- Brings a 14 mm shielded cable into a motor that is cleaned with high-pressure jets.
- Datum: a milled flat on the housing, z = 0, positive outward.
- Housing: the flat is 41 mm wide, with an M25 × 1.5 hole, 8 mm deep, into the motor.
- A gasket, 37.5 × 31.5 mm and 1.5 mm thick, seals on the flat. It needs a fixed squeeze of one fifth.
- On top comes a cap nut, M25 × 1.5 inside and 36 mm across. It presses a rubber sleeve whose nose, 19.8 mm across and 3 mm long, enters this part.
- A contact ring for a 20 mm bore, 3 mm high, sits inside at z = 2. Its fingers reach 4 mm further in, onto a 12 mm braid.
- Plugs up to 10 mm wide must pass through.
- No outside corners that hold dirt.
- 1,000 of these are needed yearly.

The part stands in the jets, so it is 316, turned from bar with an M25 × 1.5 thread on an 8 mm neck at each end.

Spanner flats on the foot would collect dirt. A 17 mm hexagon is broached in the bore instead, and a key tightens the body from inside. The same opening passes the plugs. It ends at z = 2, where the bore widens to 20 mm; that step seats the contact ring and leaves its fingers room to reach down to the braid.

The foot is 37.5 mm across, as wide as its gasket, and has a rounded top edge. A stop face, 31.3 mm across, lies on the housing inside the gasket and leaves a 1.2 mm seam, so the squeeze is always a fifth.

The upper thread's relief leaves 1.4 mm of wall over the 20 mm bore.

CAD program (build123d, mm):

```python
"""Gland body. Its stop face lies on the housing's flat; a hexagon key in its bore tightens it"""

from build123d import *

seam = 1.2
gasket_web = 3
thread_relief = 2.5
gland_thread, gland_foot_d, gland_foot_h = 25, 37.5, 6.3  # thread
gland_stub, gland_neck, gland_bore, gland_key = 8, 8, 20, 17
nut_d = 36
ring_seat = 2


def section(*points):
    """The half section of a turned piece."""
    with BuildSketch(Plane.XZ) as half:
        Polygon(*[(d / 2, z) for d, z, *_ in points], align=None)
        for d, z, size in (p for p in points if len(p) == 3):
            corner = half.vertices().sort_by_distance((d / 2, z, 0))[0]
            fillet(corner, size) if size > 0 else chamfer(corner, -size)
    return half.sketch


def ring(outer, inner, height):
    with BuildPart() as piece:
        with BuildSketch():
            Circle(outer / 2)
            Circle(inner / 2, mode=Mode.SUBTRACT)
        extrude(amount=height)
    return piece.part


gland_stop_d = gland_foot_d - 2 * gasket_web - 0.2
gland_top = gland_foot_h + gland_neck
gland_lower = [(gland_key, -gland_stub), (gland_thread, -gland_stub, -1), (gland_thread, 0), (gland_stop_d, 0), (gland_stop_d, seam), (gland_foot_d, seam)]
gland_upper = [(gland_bore, gland_top), (gland_thread, gland_top, -1), (gland_thread, gland_foot_h), (nut_d + 0.4, gland_foot_h),
               (gland_foot_d, gland_foot_h - 1.3, 2), (gland_foot_d, seam)]
gland_room = [(gland_bore, gland_top, -0.3), (gland_bore, ring_seat, 0.4), (gland_key, ring_seat)]

with BuildPart() as body:
    revolve(section(*gland_lower, *gland_upper[-2:0:-1], *gland_room), Axis.Z)
    with Locations((0, 0, -thread_relief), (0, 0, gland_foot_h)):
        add(ring(gland_thread + 1, gland_thread - 2.2, thread_relief), mode=Mode.SUBTRACT)
    with BuildSketch(Plane.XY.offset(-gland_stub)):
        RegularPolygon(gland_key / 2 + 0.05, 6, major_radius=False)
    extrude(amount=gland_stub + ring_seat, mode=Mode.SUBTRACT)

result = body.part
```
